This plate closes a 12-pole motor's magnetic circuit and carries its gear train. Datum: plate underside, can axis.
- Can: ledge at z 0, wall radius 23.95; flux must cross here.
- Rotor: radius 10, z -10 to -1; air gap 0.4. The floor, at z -11, has teeth at 30, 105, 150, 210, 285 and 330°, averaging 3.3 wide. This plate supplies the opposite poles, at even multiples of 30°, inside a coil bore of radius 11.7.
- A rotor cam of radius 4.6 passes through.
- Holds 2 mm pins at (9.04, -5.54), (-0.32, -10.51), (-8.67, -5.02), (-11.06, 7.36), and a bush needing a 7.0 hole at (0, 14).
- 2.4 mm pegs at radius 19, 30° and 210°, align it.
- Live terminal block, 4 × 12.8, at radius 20.2, 267°.
- Supports a 0.8 mm cover at z 11, notched 3.2 wide at 0° and 180° from radius 22.2.
- 300,000 a year.

Soft steel carries the flux, and one progressive die can make the plate, its pole teeth and its cover supports from 1 mm sheet. It is then zinc plated.

The disc's radius is 23.99, or 0.04 mm tight in the wall, which closes the magnetic joint. Four teeth hang at 0, 60, 180 and 240°, with inner faces at radius 10.4. Teeth at 120 and 300° would stand only 2.7 mm from the floor's teeth at 105 and 285° and collide, so they are left out.

The teeth are lanced outward from radius 9.6. That leaves a ring of sheet round the 10.5 mm rotor opening, and webs between the windows for the pins and bush. Pin holes are 1.97 mm, for a press fit.

Two legs, 8 mm wide, are bent up at 0 and 180°. Their shoulders carry the cover, and their 3 mm tips enter its notches. A wide notch in the rim keeps the steel clear of the terminals.

The model, in build123d:

```python
"""Pole plate."""

from math import acos, atan2, cos, degrees, pi, radians, sin
from build123d import *

def polar(r, angle):
    return Vector(r * cos(radians(angle)), r * sin(radians(angle)))


def heading(start, end):
    return degrees(atan2(end.Y - start.Y, end.X - start.X))


SHEET, BEND_R, BEND_K = 1.0, 0.8, 0.38
BEND_LENGTH = pi / 2 * (BEND_R + BEND_K * SHEET)
CAN_R = 24.75
BORE_R = CAN_R - SHEET
LEDGE_R = BORE_R + 0.2
POLES = 12
AIR_GAP = 0.4
MAGNET_R = 10.0
TOOTH_R = MAGNET_R + AIR_GAP
TOOTH_ROOT_R = TOOTH_R - BEND_R
TOOTH_H, TOOTH_W, TOOTH_TIP_W = 9.0, 4.2, 2.4
PLATE_TEETH = [pole * 360 / POLES for pole in (0, 2, 6, 8)]
PLATE_Z = 12.0
PLATE_R, PLATE_HOLE_D = LEDGE_R + 0.04, 10.5  # free in the can's mouth, tight just above the ledge
LEG_X, LEG_W, LEG_TIP_W = 22.3, 8.0, 3.0
PEG_D = 2.4
PEGS = [polar(19, a) for a in (30, 210)]
LEAD_ANGLE = -93
LEAD_R = 21.0
LEAD_D = 2.4
LEAD_TURN = Rot(0, 0, LEAD_ANGLE)
BLOCK_L = 12.8
BLOCK_W = 4.0
BLOCK_GAP = 1.9
TAG_R = LEAD_R + (LEAD_D - BLOCK_W) / 2
TAG_PITCH = 9.4
TAG_T = 0.5
STEM_W = 1.1
COVER_Z = 23.0
COVER_T = 0.8
SHAFT_AT = Vector(0, 14)
SEAT_D = 7.0
MESHES = [(0.4, 13, 40), (0.4, 16, 37), (0.5, 11, 29), (0.6, 11, 31), (0.6, 13, 30)]  # module, pinion, wheel
CENTRES = [m * (pinion + wheel) / 2 for m, pinion, wheel in MESHES]
PIN_D = 2.0
PIN_GRIP = 0.03
PIN_1 = polar(CENTRES[0], -31.5)
PIN_2 = PIN_1 + polar(CENTRES[1], 208)
PIN_4 = SHAFT_AT + polar(CENTRES[4], 211)
SPAN = (PIN_4 - PIN_2).length
KNEE = degrees(acos((CENTRES[2] ** 2 + SPAN**2 - CENTRES[3] ** 2) / (2 * CENTRES[2] * SPAN)))
PIN_3 = PIN_2 + polar(CENTRES[2], heading(PIN_2, PIN_4) + KNEE)
PINS = [PIN_1, PIN_2, PIN_3, PIN_4]


def tooth_outline():
    """A pole tooth lying flat, from one end of its root round to the other."""
    knee = TOOTH_ROOT_R + BEND_LENGTH
    side = [(TOOTH_ROOT_R, TOOTH_W / 2), (knee, TOOTH_W / 2), (knee + TOOTH_H - BEND_R, TOOTH_TIP_W / 2)]
    return [(x, -y) for x, y in side] + side[::-1]


def upright(x, side):
    """A finger bent up from a sheet on z = 0, its inner face at x; side is half its outline, (y, z), from the bend up."""
    with BuildPart() as finger:
        with BuildSketch(Plane.YZ.offset(x - BEND_R)):
            Rectangle(2 * side[0][0], SHEET, align=(Align.CENTER, Align.MIN))
        revolve(axis=Axis((x - BEND_R, 0, SHEET + BEND_R), (0, -1, 0)), revolution_arc=90)
        with BuildSketch(Plane.YZ.offset(x)):
            Polygon(*side, *[(-y, z) for y, z in side[::-1]], align=None)
        extrude(amount=SHEET)
    return finger.part


def pole_tooth():
    return upright(TOOTH_R, [(TOOTH_W / 2, SHEET + BEND_R), (TOOTH_TIP_W / 2, SHEET + TOOTH_H)])


PLATE_HOLES = [(Vector(), PLATE_HOLE_D), *[(at, PEG_D + 0.1) for at in PEGS]]
PLATE_SEATS = [*[(at, PIN_D - PIN_GRIP) for at in PINS], (SHAFT_AT, SEAT_D)]


def plate_outline():
    """The flat of the pole plate, cut back at its two legs and round the terminal block."""
    with BuildSketch() as outline:
        Circle(PLATE_R)
        with PolarLocations(LEG_X - BEND_R - SHEET / 2, 2):
            Rectangle(LEG_W, LEG_W + 2.4 * SHEET, align=(Align.MIN, Align.CENTER), mode=Mode.SUBTRACT)
            Rectangle(SHEET, LEG_W)
        with Locations(LEAD_TURN * Pos(TAG_R - TAG_T / 2 - BLOCK_GAP, 0)):
            RectangleRounded(BLOCK_L, TAG_PITCH + STEM_W + 2 * BLOCK_GAP, BLOCK_GAP, align=(Align.MIN, Align.CENTER), mode=Mode.SUBTRACT)
    return outline.sketch


shoulder = COVER_Z - PLATE_Z
leg = upright(LEG_X, [(LEG_W / 2, SHEET + BEND_R), (LEG_W / 2, shoulder), (LEG_TIP_W / 2, shoulder), (LEG_TIP_W / 2, shoulder + COVER_T)])
tooth, outline = Pos(0, 0, SHEET) * Rot(180, 0, 0) * pole_tooth(), plate_outline()
with BuildPart() as plate:
    with BuildSketch():
        add(outline)
        for angle in PLATE_TEETH:
            Polygon(*tooth_outline(), align=None, rotation=angle, mode=Mode.SUBTRACT)
        for at, d in PLATE_HOLES + PLATE_SEATS:
            with Locations(at):
                Circle(d / 2, mode=Mode.SUBTRACT)
    extrude(amount=SHEET)
    for angle in PLATE_TEETH:
        add(tooth, rotation=(0, 0, angle))
    with PolarLocations(0, 2):
        add(leg)

result = plate.part
```
